This is the dark cover on top of a small drone. It hides the middle of a light-carrying plate and leaves a bright border of about 2.5 mm along both sides.

Datum: the top face of that plate, x from the mid-plane, y rearward. The plate's left half runs through (4.6, -15.3), (7.3, -13), (7.5, -7.4), (12.3, -2.8), (12.7, 26.4), (8.4, 23), and is about 0.4 larger all round at its top. It is 1.4 thick and has two holes of 2.2 at (0, -11) and (0, 19), open below.

A power button, 9.6 in diameter, comes up at (0, 7.3) on the plate's underside and leans 3° forward, so its top is centred at y 7.16. Its top stands 1.5 above the plate and falls 1.4° toward the rear. It closes its switch after 0.25 of travel. A finger should find it at once, but luggage should not press it. We build 100,000 a year, and the cover is never removed.

A cover that hides, locates itself and is never removed can be one ABS moulding with pegs, glued down.

Its outline stays about 2.5 mm inside the plate's top along both sides, x 10.5 against 13.1, and that strip is the bright border. The edges rise 0.4 mm upright for the gate, then slope in at 20°.

The thickness falls from 1.9 mm in front to 0.9 mm at the rear. That slope of 1 in 42 is 1.4°, the same as the button's face. At the button the panel is about 1.35 mm thick, so the button stands only some 0.15 mm proud: easy to feel. A flat thing on the cover sinks it only that far, 0.1 mm short of the 0.25 mm that closes its switch, but the tolerances of the parts between cover and switch add up to more than that; something soft or pointed can press it in any case. So luggage can press the button, and the cover as drawn misses that need. No cover that lets a finger in keeps all luggage out, so the drone must start only on a short press followed by a long one. Its hole is 10.4 mm, 0.4 mm larger all round than the button, whose lean leaves about 0.3 mm clear in front and 0.55 mm behind.

Two 2.0 mm pegs enter the 2.2 mm holes. They are 1.7 mm long, the last 0.3 mm being a lead-in, so they locate through the plate's full thickness.

The model, in build123d:

```python
"""Top panel."""

import math
from build123d import *

DRAFT = 0.7
LEAD_IN = 0.3
LAND = 0.4
GUIDE_T = 1.4
TOP_PANEL = [(4.4, -15.7), (5.4, -14.2), (5.6, -6.4), (10.2, -1.8), (10.5, 24.6), (8.3, 23.3)]
TOP_PANEL_RIDGE = [(-16, 1.9), (26, 0.9)]
TOP_PEGS = [(0, -11), (0, 19)]
PEG_D, PANEL_BEVEL = 2.0, 20
BUTTON_Y = 7.3
BUTTON_D = 9.6


def both_sides(half):
    """A whole outline from its left half."""
    return [*half, *((-x, y) for x, y in reversed(half) if x)]


def lean(height, angle=DRAFT):
    return abs(height) * math.tan(math.radians(angle))


def inset(points, by):
    """An outline with every side moved inward."""
    turn = math.copysign(1, sum(a[0] * b[1] - b[0] * a[1] for a, b in zip(points, points[1:] + points[:1])))
    moved = []
    for before, here, after in zip(points[-1:] + points[:-1], points, points[1:] + points[:1]):
        m, n = (Vector(a[1] - b[1], b[0] - a[0]).normalized() * turn for a, b in ((before, here), (here, after)))
        step = (m + n) * (by / (1 + m.dot(n)))
        moved.append((here[0] + step.X, here[1] + step.Y))
    return moved


def ring(points, z, radius=0.0):
    wire = Wire.make_polygon([(x, y, z) for x, y in points])
    return Face(wire).fillet_2d(radius, wire.vertices()).outer_wire() if radius else wire


def bevelled(points, z0, z1, angle):
    """An outline with a short upright land at z0, for the gate, that narrows from there to z1."""
    land = z0 + math.copysign(LAND, z1 - z0)
    return Solid.make_loft([ring(points, z0), ring(points, land), ring(inset(points, lean(z1 - land, angle)), z1)], ruled=True)


def turned(profile, x=0.0, y=0.0):
    """A profile (radius, z) revolved about the upright through x, y."""
    return Pos(x, y) * Solid.revolve(Face(Wire.make_polygon([(r, 0, z) for r, z in profile])), 360, Axis.Z)


SIDE_VIEW = Plane.YZ  # sketch y, z; its height is x


def panel(half, ridge, pegs):
    """A bevelled panel that lies on its light guide."""
    with BuildPart() as plate:
        add(bevelled(both_sides(half), 0, 2.4, PANEL_BEVEL))
        with BuildSketch(SIDE_VIEW):
            Polygon((ridge[-1][0], -1), *reversed(ridge), (ridge[0][0], -1), align=None)
        extrude(amount=15, both=True, mode=Mode.INTERSECT)
        for x, y in pegs:
            add(turned([(0, 0), (PEG_D / 2, 0), (PEG_D / 2, -GUIDE_T), (PEG_D / 2 - LEAD_IN, -GUIDE_T - LEAD_IN), (0, -GUIDE_T - LEAD_IN)], x, y))
    return plate.part


with BuildPart() as top:
    add(panel(TOP_PANEL, TOP_PANEL_RIDGE, TOP_PEGS))
    with Locations((0, BUTTON_Y, 3)):
        Hole(BUTTON_D / 2 + 0.4)

result = top.part
```
